Torque of up to 24 N m passes through this part from a gearbox shaft to the frame that moves a patient's forearm. Along the elbow axis, zero is a plane 1.5 mm outside the housing: the 15 mm shaft, with a 5 × 5 × 28 mm key, ends 14.5 mm inside it, the spacer that this part clamps lies 44.5 mm inside, flush with the gearbox's fixed face in a 25 mm opening, and the housing has a 30 mm opening with a felt seal of 26 mm bore. A 14 mm tube along the forearm and a 10 mm rod at right angles to it both point at the axis 12.5 mm outside the plane, their ends 11 mm from it. An M6 stud from the shaft holds the part with a 19.8 mm washer and a nut, under a cap with a 19.95 mm spigot. The angle should be readable in steps of 5°; yearly need 500, wiped daily.

The shaft ends inside the housing, so the hub has to reach in to it. A 28 mm spigot, 44.5 mm long, passes the 30 mm opening, squeezes the felt by 1 mm per side and meets the spacer. Its end tapers to 23 mm, and so clears the edge of the gearbox's opening by 0.7 mm. It holds 30 mm of shaft, enough for the whole key.

I turn it from 6061-T6 and anodise it. At the shaft's surface, 24 N m is 3.2 kN; on about 23 × 2 mm of key flank that is 70 MPa, well below the alloy's yield.

Outside the housing, the body is 60 mm across and 24 mm thick. Two radial sockets, each 19 mm deep, take tube and rod. They have 0.2 and 0.4 mm of play for adhesive and for small errors in the frame. An M4 set screw from the outer face bears on each end.

A 20 mm well, 14 mm deep, hides washer and nut and takes the cap's spigot. Round the rim, 72 small ticks mark every 5°. All alike, they alone would show a change of angle but not the angle itself. So every sixth tick on the side of the rim opposite the rod has its figure, 0 to 120, engraved 3 mm high and 0.3 mm deep. The housing has no mark to read them against, and without one the angle still can't be read. I ask its designer for a line 1 mm wide on the raised ring round the hub, up to the ring's edge, 150° from the straight forearm in the direction in which the elbow bends. With the elbow at 120°, the tube is still 30° short of that line.

The part in FreeCAD (millimetres):

```python
"""Drive hub."""

import FreeCAD as App
import Part
from FreeCAD import Vector
from math import cos, radians, sin, tan

PITCH = {2: 0.4, 3: 0.5, 4: 0.7, 5: 0.8, 6: 1, 8: 1.25, 10: 1.5}  # ISO metric coarse
LEAD_IN = 0.5
UP = Vector(0, 0, 1)
DOWN = Vector(0, 0, -1)


def polar(r, angle, z=0):
    return Vector(r * cos(radians(angle)), r * sin(radians(angle)), z)


def turned(profile):
    """Revolves a half section of corners (diameter, z), (diameter, z, chamfer) and (diameter, z, 0, radius) about Z."""
    points = [Vector(d / 2, 0, z) for d, z, *_ in profile]
    corners = []
    for k, (_, _, *edge) in enumerate(profile):
        here = points[k]
        if not edge:
            corners.append((here, here, None))
            continue
        a = (points[k - 1] - here).normalize()
        b = (points[(k + 1) % len(points)] - here).normalize()
        half = a.getAngle(b) / 2
        run = edge[0] or edge[1] / tan(half)
        start, end = here + a * run, here + b * run
        if edge[0]:
            corner = Part.LineSegment(start, end)
        else:
            middle = here + (a + b).normalize() * (edge[1] / sin(half) - edge[1])
            corner = Part.Arc(start, middle, end)
        corners.append((start, end, corner.toShape()))
    edges = []
    for k, (start, _, corner) in enumerate(corners):
        edges.append(Part.LineSegment(corners[k - 1][1], start).toShape())
        if corner:
            edges.append(corner)
    return Part.Face(Part.Wire(edges)).revolve(Vector(0, 0, 0), UP, 360)


def core(size):
    """Tap drill."""
    return round(size - PITCH[size] + 1e-6, 1)


def bore(at, way, size, depth, thread=0, sink=0, flat=False):
    """The cutter of a hole with its thread, countersink and drill point."""
    d = core(size) if thread else size
    section = [(0, 0)]
    section += [(sink, 0), (size, (sink - size) / 2)] if sink else [(size, 0)]
    if thread:
        section += [(size, thread), (d, thread)]
    section.append((d, depth))
    tip = 0 if flat else d / 2 / tan(radians(59))
    section += [(0, depth + tip), (0, 0)]
    wire = Part.makePolygon([Vector(across / 2, 0, z) for across, z in section])
    cutter = Part.Face(wire).revolve(Vector(0, 0, 0), UP, 360)
    return cutter.transformed(App.Placement(at, App.Rotation(UP, way)).toMatrix())


def tapped(at, way, size, through):
    """A tapped hole, drilled two pitches past its thread; through is the thickness of a wall that it passes."""
    thread = through + 2 * PITCH[size]
    return bore(at, way, size, thread + 2 * PITCH[size], thread)


OUTPUT_BEARING = (15, 32, 9)
NEAR_BEARING_X = 45
SPACER_T = 3
SHAFT_D = OUTPUT_BEARING[0]
KEY_W = 5
KEYWAY_TO = 9.8


def keyway(z0, z1):
    return Part.makeBox(KEY_W, KEYWAY_TO, z1 - z0, Vector(-KEY_W / 2, -KEYWAY_TO, z0))


SPIGOT_X = NEAR_BEARING_X + OUTPUT_BEARING[2] + SPACER_T
ARM_X, ARM_SPAN = 187, 146
HUB_D, HUB_L, HUB_SOCKET_Z, HUB_SOCKET_R = 60, 24, 12.5, 11
HUB_X = ARM_X - ARM_SPAN / 2 - HUB_SOCKET_Z
TICKS, TICK_D, TICK_L = 72, 1.2, 2.5  # one for each 5 degrees
# Every sixth tick has its figure. They are read at a line on the housing, this far from the straight forearm in the direction in which the elbow bends
HOUSING_LINE = 150
FIGURES = [(str(value), 90 + HOUSING_LINE - value) for value in range(0, 121, 30)]  # text, angle on the rim
FIGURE_H, FIGURE_W, FIGURE_PITCH, FIGURE_LINE, FIGURE_DEPTH, FIGURE_Z = 3, 1.9, 2.5, 0.4, 0.3, 3.5
# Straight strokes (x, y, run across, run up), in widths and half heights, and the strokes of each digit
STROKES = {"a": (0, 1, 1, 0), "b": (1, 0, 0, 1), "c": (1, -1, 0, 1), "d": (0, -1, 1, 0), "e": (0, -1, 0, 1), "f": (0, 0, 0, 1), "g": (0, 0, 1, 0)}
DIGITS = {"0": "abcdef", "1": "bc", "2": "abdeg", "3": "abcdg", "6": "acdefg", "9": "abcdfg"}
SPIGOT_D = 28
TUBE_PLAY = 0.2
CROSS_PLAY = 0.4
HUB_SET_SCREW = 4
HUB_SET_R = 16.5
NUT_WELL_D = 20
NUT_WELL_FLOOR = 10
TUBE_D = 14
CROSS_D = 10
HUB_RIM = [(HUB_D, 0, 0.8), (HUB_D, HUB_L, 0, 2), (NUT_WELL_D, HUB_L, LEAD_IN)]
DRIVE_HUB = [(SHAFT_D, SPIGOT_X - HUB_X, LEAD_IN), (SPIGOT_D - 5, SPIGOT_X - HUB_X), (SPIGOT_D, SPIGOT_X - HUB_X + 2.5), (SPIGOT_D, 0), *HUB_RIM, (NUT_WELL_D, NUT_WELL_FLOOR), (SHAFT_D, NUT_WELL_FLOOR)]
TICK_HOLES = [bore(polar(HUB_D / 2 - 0.2, 360 * k / TICKS), UP, TICK_D, TICK_L, flat=True) for k in range(TICKS)]


def hub_sockets(rod_angle):
    """Angle, diameter and play of the side tube and the cross rod."""
    return (90, TUBE_D, TUBE_PLAY), (rod_angle, CROSS_D, CROSS_PLAY)


def hub_holes(rod_angle):
    """The two sockets, and the threads of their set screws."""
    holes = []
    for a, d, play in hub_sockets(rod_angle):
        holes.append(bore(polar(HUB_D / 2, a, HUB_SOCKET_Z), polar(-1, a), d + play, HUB_D / 2 - HUB_SOCKET_R, sink=d + 2, flat=True))
        holes.append(tapped(polar(HUB_SET_R, a, HUB_L), DOWN, HUB_SET_SCREW, through=HUB_L - HUB_SOCKET_Z - d / 2))
    return holes


def engraving(figures):
    """The cutters of the figures in the rim beside their ticks; they read along Z, and stand upright at the housing's line."""
    wide, high, cutters = FIGURE_W - FIGURE_LINE, (FIGURE_H - FIGURE_LINE) / 2, []
    for text, angle in figures:
        out = polar(1, angle)
        rim = App.Placement(polar(HUB_D / 2, angle, FIGURE_Z), App.Rotation(UP, out.cross(UP), out, "ZXY"))
        for k, digit in enumerate(text):
            for x, y, across, up in (STROKES[s] for s in DIGITS[digit]):
                corner = Vector(k * FIGURE_PITCH + x * wide, y * high - FIGURE_LINE / 2, -FIGURE_DEPTH)
                stroke = Part.makeBox(across * wide + FIGURE_LINE, up * high + FIGURE_LINE, 2 * FIGURE_DEPTH, corner)
                cutters.append(stroke.transformed(rim.toMatrix()))
    return cutters


hub = turned(DRIVE_HUB)
hub = hub.cut(keyway(SPIGOT_X - HUB_X, HUB_L)).removeSplitter()
hub = hub.cut(hub_holes(0) + TICK_HOLES).removeSplitter()
hub = hub.cut(engraving(FIGURES)).removeSplitter()

result = hub
Part.show(result)
```
